Settled dirt has to be stirred up behind a pool-cleaning robot. A blade for this hangs from a rigid clip on the robot's rear. Design the blade.

Datum, in mm: x inward from the clip's outer face, y from the middle, z above the pool floor.
- Clip's socket, open below: x 2.4 to 6, y ±27, z 69.5 to 84.5.
- A tab of the clip hangs below it: x 0 to 1.9, down to z 65.5, 22 wide at its root and 14 at its end.
- The robot drives both ways, over tile edges and drain gratings. The blade must give way without lifting the wheels, and must not scratch a liner.
- Sweep at least 110 wide, with the edge 1 to 3 above a flat floor.
- The blade is changed by hand, without tools.
- Chlorinated water, 5 to 35 °C; 30,000 a year.

A liner and drain gratings call for something soft, so the blade is one TPE moulding, and its softness also does the fastening. A tongue 4 mm thick and 54.4 mm wide goes 12 mm up into the 3.6 x 54 mm socket. The squeeze holds it, and a pull by hand frees it. The tongue's ends, tight in the socket, locate the blade sideways. A notch round the clip's tab, 0.3 mm clear of its edges, stops the blade if the soft tongue gives.

Below the clip the neck is 59 mm wide, and it flares to 124 mm at the foot. The top is 5.9 mm thick where it meets the clip. Lower down the inner side is relieved, to 3.4 mm at z 58 and 3 mm at the foot, so the blade bends there in either direction when it meets an edge.

A rounded bead of 4.5 x 4 mm runs along the bottom, 2 mm above the floor. It stiffens the thin edge and gives a liner no sharp corner to rub on. The blade is moulded lying flat.

The part in build123d (millimetres):

```python
"""Rake blade. Here x runs outward from the robot's middle: the clip's outer face, the brief's x = 0, lies at x = 244. y and z are the brief's."""

from math import radians, sin, tan
from build123d import *

DRAFT = 1  # degrees, on moulded walls
RAIL_HALF = 30
RAKE_X = 238
RAKE_T = 6
RAKE_JOINT = 69.5
RAKE_HALF = 62
RAKE_TAB = [(11, 0), (7, -4)]


def side(y, x=0, z=0):
    """The plane of a side view: sketches in (x, z), depth along -y."""
    return Plane((x, y, z), (1, 0, 0), (0, -1, 0))


def across(x, y=0, z=0):
    """The plane of an end view: sketches in (y, z), depth along +x."""
    return Plane((x, y, z), (0, 1, 0), (1, 0, 0))


def rect(x0, x1, y0, y1):
    return [(x0, y0), (x1, y0), (x1, y1), (x0, y1)]


def pair(half):
    """An outline from its half, mirrored about the sketch's second axis."""
    return [*half, *[(-p[0], *p[1:]) for p in reversed(half) if p[0]]]


def sketch(points, r=0):
    """A face from its corners (u, v) or (u, v, radius); r rounds those that name no radius."""
    if sum(a[0] * b[1] - b[0] * a[1] for a, b in zip(points, [*points[1:], points[0]])) < 0:
        points = points[::-1]
    corners = []
    for i, p in enumerate(points):
        here, radius = Vector(p[:2]), p[2] if len(p) > 2 else r
        back, on = ((Vector(points[(i + k) % len(points)][:2]) - here).normalized() for k in (-1, 1))
        half = radians(back.get_angle(on)) / 2
        if radius:
            corners.append([here + back * radius / tan(half), here + (back + on).normalized() * (radius / sin(half) - radius), here + on * radius / tan(half)])
        else:
            corners.append([here])
    edges = []
    for a, b in zip(corners, [*corners[1:], corners[0]]):
        if len(a) == 3:
            edges.append(Edge.make_three_point_arc(*a))
        if (b[0] - a[-1]).length > 1e-6:
            edges.append(Edge.make_line(a[-1], b[0]))
    return Face(Wire(edges))


def grown(points, by):
    """An outline moved outward, with its corner radii."""
    turn = 1 if sum(a[0] * b[1] - b[0] * a[1] for a, b in zip(points, [*points[1:], points[0]])) > 0 else -1
    out = []
    for i, p in enumerate(points):
        a, b = ((Vector(q[:2]) - Vector(o[:2])).normalized() for o, q in ((points[i - 1], p), (p, points[(i + 1) % len(points)])))
        shift = Vector(a.Y + b.Y, -a.X - b.X) * (turn * by / (1 + a.dot(b)))
        out.append((p[0] + shift.X, p[1] + shift.Y, *[max(r + by * (1 if a.cross(b).Z * turn > 0 else -1), 0.3) for r in p[2:]]))
    return out


def prism(plane, points, depth, r=0, taper=DRAFT):
    """A sketch extruded from the plane, narrowing by the draft."""
    if depth < 0:
        plane, points = Plane(plane.origin, plane.x_dir, -plane.z_dir), [(p[0], -p[1], *p[2:]) for p in points]
    face, way = sketch(points, r), Vector(0, 0, abs(depth))
    return plane * (Solid.extrude_taper(face, way, taper) if taper else Solid.extrude(face, way))


def join(shapes):
    add(shapes, clean=False)


def take(shapes):
    add(shapes, clean=False, mode=Mode.SUBTRACT)


def pad(*args, **kwargs):
    join(prism(*args, **kwargs))


def pocket(*args, **kwargs):
    take(prism(*args, **kwargs))


x0, x1 = RAKE_X, RAKE_X + RAKE_T
with BuildPart() as part:
    pad(across(x1), pair([(RAIL_HALF - 0.3, RAKE_JOINT), (RAIL_HALF - 0.3, 24, 30), (RAKE_HALF, 11, 1), (RAKE_HALF, 4)]), -RAKE_T + 0.1)
    pocket(side(80), [(x0 - 1, 0), (x0 + 3, 0), (x0 + 2.6, 58), (x0 - 1, 68)], 160, taper=0)
    pocket(across(x1, 0, RAKE_JOINT), grown(pair(RAKE_TAB), 0.3), -2, taper=0)
    pad(across(x1 - 2.2), rect(-27.2, 27.2, RAKE_JOINT - 1, RAKE_JOINT + 12), 2 - RAKE_T)  # the tongue in the clip
    pad(side(RAKE_HALF + 0.3), rect(x0 + 2.4, x1 + 0.9, 2, 6), 2 * RAKE_HALF + 0.6, r=1.8, taper=0)

result = part.part
```
